Design the cover that closes the motor mount at the end of a drone's arm, from below and at the outer end.

- Datum: where the motor's axis crosses the arm's axis; x outward, z up, mm.
- The mount is 44 wide. Its open underside lies at z -18.5 and its open end at x 43.5, up to z 18. The edge between them is chamfered by 1.5.
- M3 threads in the underside: x -46, y ±16.5. In the end: y ±17, z 15.
- The motor's round foot, 90 in diameter, stands on the mount's top at z 18 and overhangs its open end.
- A speed controller, 64 × 34 × 16, is bonded inside, centred at x 9. It sheds an estimated 80 W in hover, and the rotor's wash blows past outside.
- Air must also leave through the end.
- The folded aircraft, 28 kg, stands on the lower outer corners of six such covers, each with a glued rubber guard.
- Rain and dust. 600 a year.

The cover is a heat sink first, so it is aluminium, and the controller is bonded straight to its floor. One L-shaped strip closes both openings. It is laser-cut from 1.5 mm sheet and bent once, which needs no tool of its own. 5052-H32 takes the inside radius of 1.5 mm, one sheet thickness, without cracking. That radius also fits over the mount's chamfer.

The floor runs from x -52 to 45, longer than the controller at both ends, so heat can spread beyond it. Alone, though, it is too small a sink. The cover's outside and the two sides of the aluminium mount come to about 130 cm². At some 80 W/m²K in the wash, they warm by 80 / (80 × 0.013) = 77 K, to 112 °C on a day of 35 °C, and the controller is hotter still. So an aluminium heat sink is bonded under the floor from x -40 to 30, 44 mm wide, with 15 fins across the arm, 20 mm high on a 2 mm base. They add 264 cm², and even with half that cooling between the fins the rise falls to about 40 K, which makes 75 °C on the same day. The controller is still hotter than that. The sink is cut from an extruded profile and weighs 52 g, or 0.3 kg for all six. It leaves the outer corner to the guard, and with the arm folded down by 78° its fins stay 9 mm off the ground. Two slots of 18 × 3 mm in the upright end let warm air out.

Standing folded, each corner bears 28 × 9.81 / 6 = 46 N. The bend puts a rounded, stiff edge just there, with a 3 mm outside radius for the guard to sit on. Four screws hold the cover, two in each leg. A bend scatters by some 0.2 mm, and a plain upright end has no room for that: at z 18 its top edge touches the motor's foot, and 3.2 mm holes give the screws only 0.1 mm each way. So the middle 24 mm of that edge, just wider than the foot's overhang, is cut 0.5 mm lower, and the two holes are 3.6 mm, which gives 0.3 mm each way. The strip is tumbled, and both it and the heat sink are anodised before heat-conducting epoxy joins them.

The model, in FreeCAD:

```python
"""Mount cover."""

import math

import FreeCAD as App
import Part
from FreeCAD import Vector

CLEAR = {3: 3.4, 4: 4.5}
END_HOLE = 3.6  # leaves room for the bend's scatter
MOUNT_OUT = 45
MOUNT_W = 44
MOUNT_LOW = -20
MOUNT_TOP = 18
COVER_T, COVER_IN = 1.5, -52
COVER_FLOOR_SCREWS, COVER_END_SCREWS = [(-46, -16.5), (-46, 16.5)], [(-17, 15), (17, 15)]
COVER_VENT, COVER_VENTS = (18, 3), (1, -10)
FOOT_NOTCH = (24, 0.5)  # keeps the top edge off the motor's foot
SINK_IN, SINK_L, SINK_BASE = -40, 70, 2  # the heat sink, bonded under the floor
FINS, FIN_T, FIN_H = 15, 1, 20
X, Y, Z = Vector(1, 0, 0), Vector(0, 1, 0), Vector(0, 0, 1)


def drill(piece, at, way, d, depth):
    """A plain hole in the piece being built."""
    return piece.cut(Part.makeCylinder(d / 2, depth, at, way))


def line(a, b):
    return Part.LineSegment(a, b).toShape()


def arc(a, b, c):
    return Part.Arc(a, b, c).toShape()


def slot(x, z, length, width, depth):
    """A slot along Y, centred at y = 0 and extruded along X."""
    r = width / 2
    h = length / 2 - r
    a, b = Vector(x, -h, z - r), Vector(x, h, z - r)
    c, d = Vector(x, h, z + r), Vector(x, -h, z + r)
    wire = Part.Wire([
        line(a, b),
        arc(b, Vector(x, h + r, z), c),
        line(c, d),
        arc(d, Vector(x, -h - r, z), a),
    ])
    return Part.Face(wire).extrude(X * depth)


MOUNT_FLOOR, MOUNT_END = MOUNT_LOW + COVER_T, MOUNT_OUT - COVER_T

low, top = MOUNT_LOW, MOUNT_TOP
y0 = -MOUNT_W / 2

# the side profile, with both sides of the bend about one centre
bend_x, bend_z = MOUNT_END - COVER_T, MOUNT_FLOOR + COVER_T
r_in, r_out = COVER_T, 2 * COVER_T
c45 = math.sqrt(0.5)
p1 = Vector(COVER_IN, y0, low)
p2 = Vector(bend_x, y0, low)
p3 = Vector(MOUNT_OUT, y0, bend_z)
p4 = Vector(MOUNT_OUT, y0, top)
p5 = Vector(MOUNT_END, y0, top)
p6 = Vector(MOUNT_END, y0, bend_z)
p7 = Vector(bend_x, y0, MOUNT_FLOOR)
p8 = Vector(COVER_IN, y0, MOUNT_FLOOR)
side = Part.Wire([
    line(p1, p2),
    arc(p2, Vector(bend_x + r_out * c45, y0, bend_z - r_out * c45), p3),
    line(p3, p4),
    line(p4, p5),
    line(p5, p6),
    arc(p6, Vector(bend_x + r_in * c45, y0, bend_z - r_in * c45), p7),
    line(p7, p8),
    line(p8, p1),
])
cover = Part.Face(side).extrude(Y * MOUNT_W)

for z in COVER_VENTS:
    cover = cover.cut(slot(MOUNT_END, z, *COVER_VENT, COVER_T))
for y, z in COVER_END_SCREWS:
    cover = drill(cover, Vector(MOUNT_END, y, z), X, END_HOLE, COVER_T)
notch_w, notch_h = FOOT_NOTCH
cover = cover.cut(Part.makeBox(COVER_T, notch_w, notch_h, Vector(MOUNT_END, -notch_w / 2, top - notch_h)))

# the heat sink
sink = [Part.makeBox(SINK_L, MOUNT_W, SINK_BASE, Vector(SINK_IN, y0, low - SINK_BASE))]
pitch = (SINK_L - FIN_T) / (FINS - 1)
for i in range(FINS):
    at = Vector(SINK_IN + i * pitch, y0, low - SINK_BASE - FIN_H)
    sink.append(Part.makeBox(FIN_T, MOUNT_W, FIN_H, at))
cover = cover.multiFuse(sink).removeSplitter()

for x, y in COVER_FLOOR_SCREWS:
    cover = drill(cover, Vector(x, y, low), Z, CLEAR[3], COVER_T)

result = cover
Part.show(result)
```
